- Seals the flat lower leg of a bent cover, 1.9 mm steel, over a service port in a rover's tail. 20 a year.
- Datum: mid-plane and height above the ground, in mm.
- Port: 300 wide, from 200 to 270 high, corner radius 12.
- Flat land round it: from 165 to 296 high; the hull is 390 wide.
- The cover is pulled down on four metal stops, 12 diameter, at height 180 and x ±55 and ±180. They hold it 2 mm off the land.
- Above the port the cover is held by its own stiff bend: at height 300 it leans forward by 40°, and two more such stops hold it 22 mm up that slope, at x ±180.
- Must keep out water at IP67, from -20 to 60 °C, and survive being opened for service.

The stops fix the gap at 2 mm, so the thickness decides the squeeze. A 3 mm closed-cell EPDM foam is pressed by a third: enough to fill a coated sheet's waviness, with little force on a thin cover. Closed cells keep water from creeping through the foam itself, and EPDM stands the cold and the weather.

At this volume a cutting die does not pay, so it is laser cut from sheet in one piece, without joints.

The outline is 386 x 123 mm and stays on the flat land, clear of the bends above and below. The opening is 304 x 74 mm, 2 mm back from the port's edge all round, so no foam hangs into it.

Holes of 12.5 mm clear the stops. Between them and the port an unbroken strip nearly 12 mm wide remains, so water that gets in at a screw still meets a full seal.

The part in build123d (millimetres):

```python
"""Tail gasket, drawn lying flat: x from the mid-plane, y the height above the ground, z outward from the land."""

from build123d import *

GASKET_T = 3
HULL_X = 195
TAIL_Z = 160
KNEE_Z = 300
TAIL_HATCH = (200, 270)
PORT_X = 150
TAIL_SCREWS = [(x, 180) for x in (-180, -55, 55, 180)]
BOSS_HEAD_D = 12


def pad(plane, size, radius, at=(0, 0)):
    with BuildSketch(plane) as shape:
        with Locations(at):
            RectangleRounded(*size[:2], radius)
    return shape.sketch


def opening(plane, half_width, span, radius):
    return pad(plane, (2 * half_width, span[1] - span[0]), radius, (0, sum(span) / 2))


def holes(plane, points, diameter, depth):
    with Locations(plane), Locations(*points):
        Hole(diameter / 2, depth)


span = (TAIL_Z + 9, KNEE_Z - 8)
half_width = PORT_X
hatch = TAIL_HATCH
screws = TAIL_SCREWS

with BuildPart() as part:
    extrude(opening(Plane.XY, HULL_X - 2, span, 6), GASKET_T)
    extrude(opening(Plane.XY, half_width + 2, (hatch[0] - 2, hatch[1] + 2), 14), GASKET_T, mode=Mode.SUBTRACT)
    holes(Plane.XY, screws, BOSS_HEAD_D + 0.5, 2 * GASKET_T)

result = part.part
```
